This is the fixed half of a fold in a drone's side arm, which lets the outer arm hang down for transport. Datum is the arm's axis at the butt face. Inward, a tube of 45 x 2 mm begins 22 mm behind the face; 50 mm from that end it has a 4.2 mm hole for an M4 peg screw, on the left looking out. The hinge screw, 8 mm with a 40.2 mm shoulder, crosses 41 mm below the axis at the face; on it turns the outer half's 18 mm lug between two 1 mm brake linings. A keyed bush, 16.5 mm round and 9 mm long, presses one lining with 2.9 kN and must not turn under that lining's 7 N m of drag. Three disc springs, 16 mm round and 2.8 mm high together, load it from under the screw's head. When the arm hangs, the lug's heel stops against the fork 12.5 mm above the hinge axis. Above, an M6 eye bolt, its eye 7 x 14 mm on a 6 mm pin, swings in 11 mm behind the face and 39 mm up. Leads need a 28 mm way. Lift puts 201 N m on the face, outdoors in the wet. Yearly need: 120.

Lift presses the butt faces together above the hinge, so the hinge is in tension along the arm. With the pressure centred 20 mm above the axis, it pulls with 201 N m / 61 mm = 3.3 kN. Each cheek takes half; the plain one, with 8.4 mm of its 10 mm on the screw's 8 mm shoulder, sees 25 MPa.

I mill the fork from a 7075-T6 block and have it anodised black against the wet. Its section is round at the tube, 40 mm wide at the hinge and 20 mm at the latch. The hinge slot is 20 mm wide, for the lug and both linings. One cheek is bored through at 16.5 mm for the bush, with a 6 mm keyway that reaches 15 mm from the hinge axis, so the drag goes into the fork and not into screw and nut. The latch slot is 7.2 mm wide, with its floor 2 mm under the eye. A 40.8 x 65 mm spigot is bonded into the tube and pegged from the side. The mouth of the 28 mm way is chamfered to spare the leads.

The part in CadQuery (millimetres):

```python
"""Fold fork."""

import cadquery as cq

LEAD_IN = 0.5
WAY_D = 28
TUBE_D, TUBE_WALL, BOND = 45, 2, 0.1
SPIGOT_D = TUBE_D - 2 * TUBE_WALL - 2 * BOND
SPIGOT_L = 65
PEG_IN = 50
FOLD_D = 50
FORK_L = 22
HINGE_Z = -41
HINGE_R = 12
HINGE_D = 8
HINGE_W = 40
HINGE_GAP = 20
PRESSER_D = 16.5
KEY_REACH = 15
KEY_W = 6
KEY_ROUND = 3
HINGE_ROOF = HINGE_Z + HINGE_R + 0.5
LATCH_Z = 39
LATCH_TOP = 47
LATCH_W = 20
LATCH_SLOT = 7.2
LATCH_FLOOR = 30
SWING_D = 6
FOLD_WAIST = 27


def fold_section():
    """Across the side fold: round at the tube, drawn out to the hinge below and the latch above."""
    return (
        cq.Workplane("YZ", origin=(-FORK_L, 0, 0))
        .polyline([
            (-HINGE_W / 2, HINGE_Z - HINGE_R), (HINGE_W / 2, HINGE_Z - HINGE_R), (HINGE_W / 2, HINGE_ROOF), (FOLD_D / 2, -12), (FOLD_D / 2, 12),
            (LATCH_W / 2, FOLD_WAIST), (LATCH_W / 2, LATCH_TOP), (-LATCH_W / 2, LATCH_TOP), (-LATCH_W / 2, FOLD_WAIST),
            (-FOLD_D / 2, 12), (-FOLD_D / 2, -12), (-HINGE_W / 2, HINGE_ROOF),
        ])
        .close()
        .extrude(FORK_L)
        .edges("|X")
        .filter(lambda e: abs(abs(e.Center().y) - FOLD_D / 2) < 0.01)
        .fillet(20)
        .edges("|X")
        .filter(lambda e: abs(e.Center().z - FOLD_WAIST) < 0.01 or abs(e.Center().z - HINGE_ROOF) < 0.01)
        .fillet(11)
    )


def presser_seat():
    """The seat of the pressure bush with its keyway toward -X."""
    plane = cq.Workplane("XZ", origin=(0, 0, HINGE_Z))
    key = plane.center(-KEY_REACH / 2, 0).slot2D(KEY_REACH, KEY_W).extrude(-HINGE_W / 2)
    return (
        cq.Workplane("XZ", origin=(0, 0, HINGE_Z))
        .circle(PRESSER_D / 2)
        .extrude(-HINGE_W / 2)
        .union(key)
        .edges("|Y")
        .filter(lambda e: -PRESSER_D / 2 < e.Center().x < 0)
        .fillet(KEY_ROUND)
    )


hinge = cq.Workplane("XZ", origin=(0, 0, HINGE_Z)).circle(HINGE_R).extrude(HINGE_W / 2, both=True)
spigot = (
    cq.Workplane("YZ", origin=(-FORK_L, 0, 0))
    .circle(SPIGOT_D / 2)
    .extrude(-SPIGOT_L)
    .faces("<X")
    .edges()
    .chamfer(LEAD_IN)
)
hinge_gap = cq.Workplane("XY", origin=(0, 0, HINGE_ROOF)).box(60, HINGE_GAP, 40, centered=(True, True, False)).translate((0, 0, -40))
latch_slot = cq.Workplane("XY", origin=(0, 0, LATCH_FLOOR)).box(60, LATCH_SLOT, 40, centered=(True, True, False))

fork = (
    fold_section()
    .union(hinge)
    .union(spigot)
    .cut(hinge_gap)
    .cut(latch_slot)
    .copyWorkplane(cq.Workplane("YZ"))
    .cskHole(WAY_D, WAY_D + 4 * LEAD_IN, 90)
)
for x, z, d in ((0, HINGE_Z, HINGE_D), (-FORK_L / 2, LATCH_Z, SWING_D)):
    fork = fork.cut(cq.Workplane("XZ", origin=(x, 0, z)).circle(d / 2).extrude(FOLD_D, both=True))
fork = fork.cut(presser_seat())
fork = fork.cut(cq.Workplane("XZ", origin=(-FORK_L - PEG_IN, 0, 0)).circle(4 / 2).extrude(-TUBE_D / 2))

result = fork
```
